This is the fixed foot of a palletizing arm; 120 a year. Datum: waist axis, underside of the feet.

- **Carriage plate below:** eight M24 bolts in pairs 92 apart, 392 from the axis on the diagonals; two 16 mm dowels 784 apart on one diagonal.
- **Waist reducer above:** face at z 195, pilot 140, twelve M16 from below on a 230 circle. Its 410 mm case turns above z 203.
- **Stop block:** seat at z 194, 272 toward the connector plate; four M16 at ±44, ±50 and two 16 mm dowels. It takes 95 kN, 60 above its seat.
- **Turning stop pin:** 45 thick, sweeps radius 280 above z 198. At the waist's zero it stands opposite the connector plate and touches an 8 mm gauge pin in the roof.
- **Movable waist stops:** twenty places with M16, at radius 287 and z 194.
- **Connector plate:** 280 x 144, upright, 372 from the axis, centre z 99, six M6; its sockets need an opening 230 x 108.
- **Oil drain:** 105° clockwise from the connector plate, seen from above. The reducer's drain fitting passes the seat at radius 133 through a 17.5 hole; its hose ends in an M16 x 1.5 union in the drum's wall, at z 108.
- **Floor sheet:** closes the base from below at z 18, with eight M6 on a 664 circle.

The cable harness rises through the middle. The arm tilts the base with 9 kNm in every cycle, from changing directions, and 22 kNm at peak. Indoors, dusty.

A drum on four feet carries tilting from any direction and leaves its inside free for cables. It is sand-cast upright in ductile iron, round one core that is open downward. Feet, reducer seat, stop pad and connector face are milled.

The drum is 646 across with a 13 mm wall. When the arm tilts toward one foot, the two bolts opposite take 22 kNm / 0.784 m / 2 = 14 kN each, little for M24.

The roof is the weak place, as its load reverses with every swing. Six ribs, 14 thick, stiffen it from below. They are arches that run out into the seat with R100 and into the wall with R60, so no rib ends in a sharp corner. The reducer's seat is 32 thick. Under the stop block the roof grows to 39.

One dowel gets a round hole and the other a slot that points at it, so their distance needn't be exact.

The model, in CadQuery:

```python
"""Base."""

import math
import cadquery as cq

UP, DOWN = (0, 0, 1), (0, 0, -1)
COARSE = {3: 0.5, 4: 0.7, 5: 0.8, 6: 1, 8: 1.25, 10: 1.5, 12: 1.75, 16: 2, 20: 2.5, 24: 3}


class Holes:
    """Like holes. points: their mouths; way: out of the metal; sink: a counterbore's diameter and depth."""

    def __init__(self, points, way, d, depth, through=False, pitch=0, sink=(0, 0), reamed=False):
        self.points = points
        self.way = way
        self.d = d
        self.depth = depth
        self.through = through
        self.pitch = pitch
        self.sink = sink
        self.reamed = reamed

    @property
    def core(self):
        return round(self.d - self.pitch + 0.01, 1) if self.pitch else self.d

    @property
    def drilled(self):
        return self.depth if self.through else self.depth + 2 * self.pitch + self.reamed


def polar(radius, angle):
    return radius * math.cos(math.radians(angle)), radius * math.sin(math.radians(angle))


def turned(x, y, angle):
    c, s = polar(1, angle)
    return x * c - y * s, x * s + y * c


def circle_of(d, count, z, start=0):
    return [(*polar(d / 2, start + 360 * k / count), z) for k in range(count)]


def grid(xs, ys, zs):
    return [(x, y, z) for x in xs for y in ys for z in zs]


def both(size, about=0):
    return about - size, about + size


def clear(points, way, d, depth, sink=(0, 0)):
    return Holes(points, way, d, depth, True, sink=sink)


def tapped(points, way, d, depth, through=False, pitch=0):
    return Holes(points, way, d, depth, through, pitch or COARSE[d])


DRAFT = 1.2
LEAD_IN = 1
SLOT_PLAY = 3  # a dowel's room along its slot
GAUGE_D = 8  # reamed holes for the gauge pins by which each axis is set to zero

DRUM_R, DRUM_WALL, DRUM_TOP, SKIRT_Z, SKIRT_HALF = 323, 13, 185, (18, 46), 330
BASE_FOOT_R, BASE_FOOT_W, BASE_BOLT_R, BASE_BOLT_Y, BASE_RIB_T = 445, 200, 392, 46, 16
BASE_PAD, BASE_PAD_R = (104, 176), 20
DIAGONALS = (45, 135, 225, 315)
BASE_SEAT_R, BASE_SEAT_Z, BASE_SEAT_UNDER, BASE_ROOF = 170, 195, 163, 169
ROOF_RIBS, ROOF_RIB_T, ROOF_RIB_H, SEAT_SLOPE_R = 6, 14, 65, (150, 190)
SEAT_UNDERSIDE = [(0, BASE_SEAT_UNDER), (SEAT_SLOPE_R[0], BASE_SEAT_UNDER), (SEAT_SLOPE_R[1], BASE_ROOF), (0, BASE_ROOF)]
ROOF_RIB_ARCH = [(0, BASE_SEAT_UNDER), (SEAT_SLOPE_R[0], BASE_SEAT_UNDER, 100),
                 (DRUM_R - DRUM_WALL, BASE_ROOF - ROOF_RIB_H, 60), (DRUM_R - DRUM_WALL, 0), (0, 0)]
LIMIT_R, LIMIT_BOSS_D, LIMIT_BOSS_Z = 287, 46, 194  # places for movable waist stops
LIMIT_ANGLES = [s * a - 90 for a in range(30, 180, 15) for s in (-1, 1)]
WAIST_STOP_R, STOP_PIN_D = 280, 45
WAIST_STOP_Y = 272
WAIST_STOP_H = 60
WAIST_STOP_PAD, ROOF_PAD, ROOF_PAD_Z = (126, 136), [(119, 205), (190, 330)], 155
BOX_HALF, BOX_Y, BOX_WINDOW = 150, 372, (230, 108, 99)  # window: width, height, z
WAIST_HUB_PILOT = 140
BASE_HOLES = clear([(*turned(BASE_BOLT_R, y, a), SKIRT_Z[1]) for a in DIAGONALS for y in both(BASE_BOLT_Y)],
                   UP, 25, SKIRT_Z[1], (48, 2))
BASE_DOWELS = circle_of(2 * BASE_BOLT_R, 2, 0, DIAGONALS[0])
BASE_DOWEL = Holes(BASE_DOWELS[:1], DOWN, 16, 24, reamed=True)
BASE_FIXTURE_HOLES = tapped(circle_of(394, 6, DRUM_TOP + 6, 30), UP, 8, 22, True, 1)  # plugged after milling
FLOOR_THREADS = tapped(circle_of(664, 8, SKIRT_Z[0], 22.5), DOWN, 6, 13)
BASE_BORE = Holes([(0, 0, BASE_SEAT_Z)], UP, WAIST_HUB_PILOT, BASE_SEAT_Z - BASE_SEAT_UNDER, True)
HUB_CIRCLE = 230
HUB_SCREWS = 12
BASE_HUB_HOLES = clear(circle_of(HUB_CIRCLE, HUB_SCREWS, BASE_SEAT_UNDER), DOWN, 17.5, BASE_BORE.depth, (28, 2))
LIMIT_THREADS = tapped([(*polar(LIMIT_R, a), LIMIT_BOSS_Z) for a in LIMIT_ANGLES], UP, 16, 16)
WAIST_STOP_THREADS = tapped(grid(both(44), both(50, WAIST_STOP_Y), [LIMIT_BOSS_Z]), UP, 16, 24)
STOP_DOWEL, STOP_DOWEL_Y = (16, 80), both(28, WAIST_STOP_Y)  # reamed through stop and base once the stop is screwed down
BASE_STOP_DOWELS = Holes(grid([0], STOP_DOWEL_Y, [LIMIT_BOSS_Z]), UP, STOP_DOWEL[0], STOP_DOWEL[1] - WAIST_STOP_H,
                         reamed=True)
WAIST_GAUGE = Holes([((STOP_PIN_D + GAUGE_D) / 2, -WAIST_STOP_R, DRUM_TOP)], UP, GAUGE_D, 16, reamed=True)
DRAIN_ANGLE = -15
DRAIN_RISE = 90
DRAIN_NECK = 16
WALL_COS, WALL_SIN = polar(1, DRAFT)
DRUM_DRAIN = clear([(*polar(DRUM_R - DRAIN_RISE * WALL_SIN, DRAIN_ANGLE), SKIRT_Z[0] + DRAIN_RISE * WALL_COS)],
                   (*polar(WALL_COS, DRAIN_ANGLE), WALL_SIN), DRAIN_NECK, DRUM_WALL + 1)
BASE_DRAIN_HOLE = clear([(*polar(133, DRAIN_ANGLE), BASE_SEAT_Z)], UP, 17.5, BASE_BORE.depth)
PANEL_Z = BOX_WINDOW[2]
BOX_THREADS = tapped(grid((-128, 0, 128), [BOX_Y], both(63, PANEL_Z)), (0, 1, 0), 6, 13)


def outline(corners):
    """A sketch through corners (x, y) or (x, y, radius)."""
    points = [c[:2] for c in corners]
    sketch = cq.Sketch().polygon([*points, points[0]])
    for x, y, radius in (c for c in corners if any(c[2:])):
        sketch = sketch.reset().vertices(cq.NearestToPointSelector((x, y, 0))).fillet(radius)
    return sketch.reset()


def mirrored(flank):
    return [*flank, *((-c[0], *c[1:]) for c in reversed(flank))]


def panel(width, height, radius):
    return cq.Sketch().rect(width, height).vertices().fillet(radius).reset()


def boss(x, y, radius, root, face, edge=0):
    """A round cast boss along z that narrows from its root to its face."""
    taper = abs(face - root) * math.tan(math.radians(DRAFT))
    return ring([(0, root), (radius, root), (radius - taper, face, edge), (0, face)]).translate((x, y, 0))


def slab(corners, root, face, edge=5):
    """A cast plate along z that narrows from its root to its face, with that face's edges rounded."""
    plate = cq.Workplane("XY").placeSketch(outline(corners)).extrude(abs(face - root), taper=DRAFT)
    if edge:
        plate = plate.faces(">Z").edges().fillet(edge)
    if face < root:
        plate = plate.mirror("XY")
    return plate.translate((0, 0, root))


def ring(corners):
    return cq.Workplane("XZ").placeSketch(outline(corners)).revolve(360, (0, 0, 0), (0, 1, 0))


def cut_round(body, holes, corners):
    tool = ring(corners).val()
    tools = [tool.moved(cq.Plane(origin=p, normal=holes.way).location) for p in holes.points]
    return body.cut(cq.Workplane("XY").newObject(tools))


def drill(body, *sets):
    """Drilled, counterbored, reamed and tapped holes."""
    for holes in sets:
        r, core, (sink_d, sink_depth) = holes.d / 2, holes.core / 2, holes.sink
        mouth = [(sink_d / 2, 1), (sink_d / 2, -sink_depth), (r, -sink_depth)] if sink_d else [(r, 0)]
        if holes.pitch and not holes.through:
            end = [(r, -holes.depth), (core, -holes.depth), (core, -holes.drilled), (0, -holes.drilled)]
        else:
            end = [(r, -holes.drilled), (0, -holes.drilled)]
        body = cut_round(body, holes, [(0, mouth[0][1]), *mouth, *end])
    return body


def bore(body, holes):
    """Flat-bottomed seats with a lead-in."""
    r = holes.d / 2
    return cut_round(body, holes, [(0, 0), (r + LEAD_IN, 0), (r, -LEAD_IN), (r, -holes.depth), (0, -holes.depth)])


def base_skin():
    reach, half = BASE_FOOT_R, BASE_FOOT_W / 2
    root = SKIRT_HALF * math.sqrt(2) - half
    foot = [(root, -half, 30), (reach, -half, 24), (reach, half, 24), (root, half, 30)]
    skirt = [(*turned(x, y, a), r) for a in DIAGONALS for x, y, r in foot]
    box = [(-BOX_HALF, 200), (BOX_HALF, 200), (BOX_HALF, BOX_Y + 6, 8), (-BOX_HALF, BOX_Y + 6, 8)]
    rib = (
        cq.Workplane("XY")
        .placeSketch(
            panel(130, BASE_RIB_T + 6, 6).moved(cq.Location(cq.Vector(DRUM_R + 22, 0, SKIRT_Z[1] - 2))),
            panel(40, BASE_RIB_T, 6).moved(cq.Location(cq.Vector(DRUM_R - 22, 0, DRUM_TOP - 12))),
        )
        .loft()
    )
    pad = [(BASE_BOLT_R + sx * BASE_PAD[0] / 2 - 4, sy * BASE_PAD[1] / 2, BASE_PAD_R)
           for sx, sy in ((-1, -1), (1, -1), (1, 1), (-1, 1))]
    foot_pad = slab(pad, SKIRT_Z[0], 0, 0)
    stop_pad = (
        cq.Workplane("XY", origin=(0, WAIST_STOP_Y, DRUM_TOP - 5))
        .placeSketch(panel(*WAIST_STOP_PAD, 6))
        .extrude(LIMIT_BOSS_Z - DRUM_TOP + 5, taper=DRAFT)
    )

    skin = (
        slab(skirt, *SKIRT_Z, 4)
        .union(boss(0, 0, DRUM_R, SKIRT_Z[0], DRUM_TOP, 8))
        .union(slab(box, SKIRT_Z[0], DRUM_TOP - 3, 3))
        .union(boss(0, 0, 248, DRUM_TOP, DRUM_TOP + 6, 3))
        .union(boss(0, 0, BASE_SEAT_R, DRUM_TOP, BASE_SEAT_Z))
    )
    for a in DIAGONALS:
        for y in both(half - 14):
            skin = skin.union(rib.translate((0, y, 0)).rotate((0, 0, 0), (0, 0, 1), a))
    for x, y, _ in LIMIT_THREADS.points:
        skin = skin.union(boss(x, y, LIMIT_BOSS_D / 2, DRUM_TOP - 1, LIMIT_BOSS_Z, 2))
    skin = skin.union(stop_pad)
    for a in DIAGONALS:
        skin = skin.union(foot_pad.rotate((0, 0, 0), (0, 0, 1), a))
    return skin


def base_room():
    """The hollow under the roof, between six ribs; it is open downward."""
    inner, half = HUB_CIRCLE / 2, ROOF_RIB_T / 2
    arch = cq.Workplane("XZ").placeSketch(outline(ROOF_RIB_ARCH)).extrude(ROOF_RIB_T, both=True)
    rib = slab([(inner, -half), (DRUM_R, -half), (DRUM_R, half), (inner, half)], BASE_ROOF + 1, SKIRT_Z[1], 0).cut(arch)
    room = boss(0, 0, DRUM_R - DRUM_WALL, SKIRT_Z[0] - 1, BASE_ROOF, 10).cut(ring(SEAT_UNDERSIDE))
    for k in range(ROOF_RIBS):
        room = room.cut(rib.rotate((0, 0, 0), (0, 0, 1), 360 * k / ROOF_RIBS))
    return (
        room
        .cut(slab(mirrored(ROOF_PAD), BASE_ROOF + 1, ROOF_PAD_Z, 3))
        .cut(boss(*WAIST_GAUGE.points[0][:2], 2 * GAUGE_D, BASE_ROOF + 1, ROOF_PAD_Z + 3, 4))
    )


def base_window(reach=10):
    return (
        cq.Workplane("XZ", origin=(0, BOX_Y + reach, BOX_WINDOW[2]))
        .placeSketch(panel(*BOX_WINDOW[:2], 12))
        .extrude(reach + 125)
    )


# the milled face for the connector plate
box_face = (
    cq.Workplane("XY")
    .box(2 * BOX_HALF + 10, 20, DRUM_TOP, centered=(True, True, False))
    .translate((0, BOX_Y + 10, 0))
)

# A slot for the last of the dowels: H7 across, and longer toward the dowel that locates.
dowel_slot = (
    cq.Workplane("XY")
    .center(*BASE_DOWELS[-1][:2])
    .slot2D(BASE_DOWEL.d + SLOT_PLAY, BASE_DOWEL.d, DIAGONALS[0])
    .extrude(BASE_DOWEL.depth)
)

part = base_skin().cut(base_room()).cut(base_window()).cut(box_face)
part = bore(part, BASE_BORE).cut(dowel_slot)
part = drill(part, BASE_HOLES, BASE_DOWEL, BASE_HUB_HOLES, LIMIT_THREADS, WAIST_STOP_THREADS, BOX_THREADS,
             BASE_FIXTURE_HOLES)
part = drill(part, FLOOR_THREADS, BASE_STOP_DOWELS, WAIST_GAUGE, BASE_DRAIN_HOLE, DRUM_DRAIN)

result = part
```
